At its far end a ball screw needs a bearing that steadies it but lets it grow. The screw is held axially up to 592 mm away and may warm by 20 K.

Take the screw's axis and the support's face toward the nut as datums. The machine casting's milled face lies 45 mm from the axis, with two M8 threads, 17 mm deep, at 35 mm to each side and 12 mm behind the datum face. On the opposite side a plate travels past at 50 mm. The bearing, 20 × 47 × 14 mm, is fixed on the screw and sits 6 to 20 mm behind the datum face. Ahead of it the screw is 25 mm thick.

The datum face carries a buffer ring, 38 × 27 × 12 mm. A limit sensor stops the drive, which can push with 10 kN, before the nut gets there. The worst case left is the vertical axis, whose 190 kg head may settle on the buffer. We need 80 a year.

A screw of 592 mm that warms by 20 K grows by 592 × 20 × 11.5 × 10⁻⁶ = 0.14 mm. The bearing's outer ring therefore slides in a plain 47 mm bore, 20 mm deep. It has 2 mm free toward the nut and 4 mm to the open end, so it never meets a stop or leaves its seat.

A 4 mm wall closes the bore toward the nut and backs the buffer. Its 27 mm hole clears the screw by 1 mm all round.

The block is C45, 90 × 77 × 24 mm. Base and bore are milled in one set-up, because the bore must lie parallel to the casting and 45 mm above it. The top is 32 mm from the axis, which leaves 18 mm to the passing plate.

The screw heads are sunk until 25 mm of metal remains, so M8 × 40 screws reach 15 mm into the casting. The settling head pulls 1.86 kN × 45 / 12 = 7 kN on the two. The drive's 10 kN would make it 38 kN, too much for them, so the sensor must work.

The model, in CadQuery:

```python
"""End support. The screw's axis is z, and the face toward the nut lies on z = 0. It is drawn top down: the casting is at y = 45."""

import cadquery as cq


def both(u, *vs):
    """A pattern that is symmetric about the middle: -u and +u at each v."""
    return [(side * u, v) for v in vs for side in (-1, 1)]


JOURNAL_D = 20
SCREW_HEIGHT = 45
BORE_COVER = 32
SUPPORT_BEARING = (JOURNAL_D, 47, 14)
BRACKET_W = 90
BRACKET_SEAT = 20
SCREW_WAY = 27
END_SUPPORT_L = 24
END_SUPPORT_WALL = 4
END_SUPPORT_SCREWS = both(35, -END_SUPPORT_L / 2)
METRIC = {3: (0.5, 3.4, 5.5, 2.5), 4: (0.7, 4.5, 7, 3), 5: (0.8, 5.5, 8.5, 4), 6: (1, 6.6, 10, 5), 8: (1.25, 9, 13, 6),
          10: (1.5, 11, 16, 8), 12: (1.75, 13.5, 18, 10), 16: (2, 17.5, 24, 14)}

part = (
    cq.Workplane("XY", origin=(0, -BORE_COVER, -END_SUPPORT_L))
    .box(BRACKET_W, BORE_COVER + SCREW_HEIGHT, END_SUPPORT_L, centered=(True, False, False))
)

# Bearing seat and screw way, chamfered at both ends
part = (
    part.faces("<Z").workplane(origin=(0, 0, 0))
    .cboreHole(SCREW_WAY, SUPPORT_BEARING[1], END_SUPPORT_L - END_SUPPORT_WALL)
    .faces("<Z or >Z").edges("%CIRCLE").chamfer(0.5)
)

# Counterbored mounting screws, from the top (-y)
screw_holes = (
    cq.Workplane("XZ", origin=(0, -BORE_COVER, 0))
    .pushPoints(END_SUPPORT_SCREWS).circle(METRIC[8][1] / 2).extrude(-(BORE_COVER + SCREW_HEIGHT))
)
counterbores = (
    cq.Workplane("XZ", origin=(0, -BORE_COVER, 0))
    .pushPoints(END_SUPPORT_SCREWS).circle((METRIC[8][2] + 1) / 2).extrude(-(BORE_COVER + BRACKET_SEAT))
)

result = part.cut(screw_holes).cut(counterbores)
```
